- Holds 150 ml of light-sensitive liquid in water or ethanol, plus at least 15 ml of air, at 0 to 50 °C. The level must show.
- Heights below are measured down from the rim.
- Screw cap: 28 ROPP thread, one start, right hand, 27.2 mm across, 24.9 mm root, 3.6 mm pitch, engaging between 2.9 and 9.9 mm. Its retaining lip is 24.8 mm across, at about 1.2 mm. Its skirt is 28.5 mm inside from 14 mm down.
- A soft disc in the cap seals on the rim with up to 346 N.
- The cap's tear-off ring has springy leaves, 27.3 mm across, with their tops at 15.4 mm. They must pass on the way down, bowing at most 0.5 mm a side, and be stopped after rising 0.5 mm, against about 50 N.
- Pouring inserts need a 21.9 mm bore.
- Wrap-round label: 160 × 55 mm, end gap at most 8 mm.
- At most 25 g and 126 mm high; 100 N top load.
- 2,000,000 a year.

Light, tinted and see-through points to amber PET. An injected preform, stretched and blown, gives a thin body and a solid neck with a clean rim.

- **Body:** at 52.4 mm across, the label's ends stand 4.6 mm apart, on about 62 mm of straight wall. At 111.4 mm high it holds 176 ml brimful. The 0.7 mm wall keeps it near 20 g and carries 100 N at 0.9 MPa.
- **Base:** a closed ring 43 mm across stands round a 3 mm dome, which lifts the gate mark. The dome is only 30 mm wide, to help two mould halves release it without a base insert.
- **Neck:** 24.2 mm outside clears the cap's lip by 0.3 mm a side and leaves a 1.15 mm wall at the bore.
- **Bead:** 28.2 mm across, it overlaps the leaves by 0.45 mm a side. A 15° ramp leads them over. The flat underside, 14.9 mm below the rim, stops them after 0.5 mm. A small ledge stands below it.

CAD program (build123d, mm):

```python
"""Bottle. z = 0 is the bench and z runs up; the rim, from which the brief measures down, is at HEIGHT."""

import math
from build123d import *

BODY_D = 52.4
HEIGHT = 111.4
WALL = 0.7  # thickens up the shoulder into the solid neck
HEEL_H = 12
HEEL_AXIS = 28  # upright half axis of the ellipse that the heel follows
HEEL_R = 3
PUSH_UP_D = 30  # a dome inside a closed standing ring, kept small as the mould has no base insert
PUSH_UP_H = 3
PUSH_UP_BLEND = 3
SHOULDER_Z = 75.7
SHOULDER_TOP = 91.8
SHOULDER_CROWN = 110
SHOULDER_R = 5
LEDGE_D = 26.6
LEDGE_Z = 92.2
LEDGE_H = 1
LEDGE_R = 0.4
NECK_D = 24.2
NECK_R = 0.2
BORE = 21.9
THREAD_D = 27.2
PITCH = 3.6
TURNS = 2
THREAD_TOP = HEIGHT - 2.9
THREAD_END = THREAD_TOP - TURNS * PITCH
FLANK = 0.6  # height of the thread's first and last flank
BEAD_D = 28.2  # the tamper ring catches under this bead
BEAD_Z = HEIGHT - 14.9
BEAD_H = 0.4
BEAD_R = 0.1  # small, so that the ring bears on a flat
RAMP_H = 2.6  # leads the ring over the bead
RAMP_ANGLE = 15


def round_off(section, radius, *corners):
    """Fillets the corners of a sketch that lie nearest to the given points."""
    fillet([section.vertices().sort_by_distance(corner)[0] for corner in corners], radius)


def body_form(neck_d, inset=0):
    """Base, wall, shoulder and a plain neck as one solid: the outside or, with an inset, the room in it."""
    body, neck, heel_axis = BODY_D / 2 - inset, neck_d / 2, HEEL_AXIS - inset
    shoulder, throat = (body, SHOULDER_Z - inset / 2), (neck, SHOULDER_TOP - inset / 2)
    crown, foot = (0, PUSH_UP_H + inset), (PUSH_UP_D / 2, inset)
    with BuildPart() as form:
        with BuildSketch(Plane.XZ) as section:
            with BuildLine():
                heel = EllipticalCenterArc((0, HEEL_H), body, heel_axis, start_angle=0,
                                           arc_size=-math.degrees(math.asin((HEEL_H - inset) / heel_axis)))
                Line((body, HEEL_H), shoulder)
                RadiusArc(shoulder, throat, -SHOULDER_CROWN)
                Polyline(throat, (neck, HEIGHT), (0, HEIGHT), crown)
                TangentArc(crown, foot, tangent=(1, 0))
                Line(foot, heel @ 1)
            make_face()
            round_off(section, SHOULDER_R - inset, shoulder)
            round_off(section, HEEL_R - inset, (body, inset))
            round_off(section, PUSH_UP_BLEND - inset, foot)
            if inset:
                round_off(section, HEEL_R, throat)
        revolve(axis=Axis.Z)
    return form.part


def bottle_form():
    """The solid that the bottle's outside bounds: the body, with ledge, bead and thread on its neck."""
    neck, thread, bead = NECK_D / 2, THREAD_D / 2, BEAD_D / 2
    ramp_top = (bead - RAMP_H * math.tan(math.radians(RAMP_ANGLE)), BEAD_Z + BEAD_H + RAMP_H)
    with BuildPart() as form:
        add(body_form(NECK_D))
        fillet(form.edges().sort_by(Axis.Z)[-1], NECK_R)
        with BuildSketch(Plane.XZ) as finish:
            Polygon((neck, BEAD_Z), (bead, BEAD_Z), (bead, BEAD_Z + BEAD_H), ramp_top, (neck, ramp_top[1] + FLANK), align=None)
            round_off(finish, BEAD_R, (bead, BEAD_Z))
            Polygon((neck, THREAD_END - FLANK), (thread, THREAD_END), (thread, THREAD_TOP), (neck, THREAD_TOP + FLANK), align=None)
            with Locations((neck, LEDGE_Z)):
                RectangleRounded(LEDGE_D - NECK_D, LEDGE_H, LEDGE_R)
        revolve(axis=Axis.Z)
    return form.part


with BuildPart() as bottle:
    add(bottle_form())
    add(body_form(BORE, WALL), mode=Mode.SUBTRACT)

result = bottle.part
```
